This piece is the lower end of a disposable pipette: liquid is drawn up and let out through it. It closes a clear polystyrene tube of 13.2 mm bore and 15.0 mm outside, cut square. Take that cut end as the datum.

- Up to 40 mm is free below the datum.
- The tube's first line, at 2 mL, must fall on plain tube, so the piece may hold 1.9 mL at most.
- 25 mL of water, standing 200 mm above the outlet, must run out in under 10 seconds. With the top shut it must hang without dripping.
- Liquid must drain freely past the joint, and nothing may leach into it.
- The joint stays airtight at 2.5 kPa of suction.
- The end is touched on vessel walls with up to 1 N sideways.

Quantity: 5,000,000 a year, with no hand work.

Outlet first: 2.4 mm empties the tube in about 4.6 s, where 1.6 mm would take over 10. A 1.5 mm parallel land finishes it.

From there a cone opens to the tube's width. The piece stands 32 mm below the tube and holds 1.72 mL. Stretching the cone to use all 40 mm would bring it to about 2.1 mL, over the limit.

It is injection moulded in polystyrene, so that it can be welded to the tube without glue. The wall stays near 1.5 mm from the land up to the joint. The bore widens all the way from the land, so one core draws out through the top, and the mould parts where cone meets collar.

A 1.2 mm spigot, tapering from 13.2 to 13.0 mm, centres the piece. A ridge 0.3 mm high melts against the tube's end to seal. The spigot's mouth slopes at 45° to a 0.15 mm lip, so liquid runs down.

The model, in build123d:

```python
"""Tip. Cone, collar and spigot, with the outlet on z = 0."""

from math import radians, tan
from build123d import *

WALL = 1.5  # nominal, at the collar
TAPER = 2 * tan(radians(0.5))  # draft of the collar and the bore inside it, on the diameter
BARREL_D = 15
BARREL_WALL = 0.9
BORE = BARREL_D - 2 * BARREL_WALL
SPIGOT_L = 1.2
SPIGOT_END_D = BORE - 0.2  # it fills the bore at its root
SPIGOT_BORE = BARREL_D - 2 * WALL
LIP_D, SLOPE_L = SPIGOT_END_D - 0.3, 0.35
RIDGE_H, RIDGE_W, CREST_W = 0.3, 0.6, 0.1
RIDGE_D = BARREL_D - BARREL_WALL
TIP_L = 32
CONE_L = 29.5
TIP_END_D = 4.8
TIP_END_R = 0.4
CONE_BLEND_R = 5
OUTLET_D = 2.4
OUTLET_LAND = 1.5  # parallel, against dripping
SLOPE_Z = TIP_L + SPIGOT_L - SLOPE_L
FUNNEL_D = SPIGOT_BORE - TAPER * (SLOPE_Z - CONE_L)


def half_section(*corners):
    """The outline of a round piece, from its corners as (diameter, height)."""
    Polygon(*[(d / 2, z) for d, z in corners], align=None)


def round_corner(section, d, z, radius):
    fillet(section.vertices().sort_by_distance((d / 2, z, 0))[0], radius)


def ridge(seam, way):
    """Corners of an energy director, from the outside in."""
    crest = seam + way * RIDGE_H
    return [(RIDGE_D + RIDGE_W, seam), (RIDGE_D + CREST_W, crest), (RIDGE_D - CREST_W, crest), (RIDGE_D - RIDGE_W, seam)]


def joint(seam, way, collar_l):
    """Corners of a joint, from the collar's edge at the seam over ridge, spigot and lip to the bore."""
    lip = seam + way * SPIGOT_L
    return [(BARREL_D - TAPER * collar_l, seam), *ridge(seam, way),
            (BORE, seam), (SPIGOT_END_D, lip), (LIP_D, lip), (SPIGOT_BORE, lip - way * SLOPE_L)]


with BuildPart() as tip:
    with BuildSketch(Plane.XZ) as section:
        half_section(
            (OUTLET_D, 0), (TIP_END_D, 0), (BARREL_D, CONE_L),
            *joint(TIP_L, 1, TIP_L - CONE_L),
            (FUNNEL_D, CONE_L), (OUTLET_D, OUTLET_LAND))
        round_corner(section, TIP_END_D, 0, TIP_END_R)
        round_corner(section, BARREL_D, CONE_L, CONE_BLEND_R)
    revolve(axis=Axis.Z)

result = tip.part
```
